- Job: interrupt two slotted light barriers near the ends of a vertical axis, so that the drive stops before the bumpers.
- Seat: the flat tip of a fixed bracket, 24 mm wide and 36 mm high, with two M3 threads, one 4 mm above and one 4 mm below its middle (the datum).
- Barriers: they ride past on a column at 25 mm/s. Their slots are 6 mm wide, with the middle plane 1 mm in front of the tip. They open toward the bracket's middle, from 16 mm to the side (mouth) to 24.5 mm (closed end).
- Switching points: 8 mm above and 8 mm below the datum.
- Room: the column's wall passes 7.7 mm in front of the tip. On the barriers' side, 17 to 27 mm from the middle, screw heads on that wall pass at about 3 mm.
- Clean, dry air; 150 a year.

A flat strip does it, because the slots' middle plane lies just 1 mm off the seat: sheet 2 mm thick, laid on the tip, runs exactly in the middle with 2 mm free on each side. I cut it by laser from 304 stainless, which needs no coating, and tumble the edges.

The strip is 16 mm high, so its upper and lower edges are the two switching points. It reaches 23 mm to the side, which puts 7 mm of it inside the slot and leaves 1.5 mm before the closed end. Two 3.4 mm holes take M3 button heads. Sheet and head together stand 3.65 mm high, so the column's wall clears them by 4 mm. The screw heads on that wall clear the bare strip by about 1 mm.

CAD program (CadQuery, mm):

```python
"""Z flag, drawn lying on its seat with the datum as origin: y is up, z points away from the bracket's tip, and the barriers pass on the side of -x."""

import cadquery as cq

CLEAR = {3: 3.4, 4: 4.5, 5: 5.5, 6: 6.6, 8: 9.0}


def row(count, pitch, middle=0):
    return [middle + pitch * (k - (count - 1) / 2) for k in range(count)]


FLAG_W = 16
FLAG_T = 2
FLAG_HOLES = 8
Z_FLAG_Y = (-23, 10)


result = (
    cq.Workplane("XY")
    .center(sum(Z_FLAG_Y) / 2, 0)
    .rect(Z_FLAG_Y[1] - Z_FLAG_Y[0], FLAG_W)
    .extrude(FLAG_T)
    .edges("|Z")
    .fillet(1)
    .faces(">Z")
    .workplane(origin=(0, 0, FLAG_T))
    .pushPoints([(0, y) for y in row(2, FLAG_HOLES)])
    .hole(CLEAR[3])
)
```
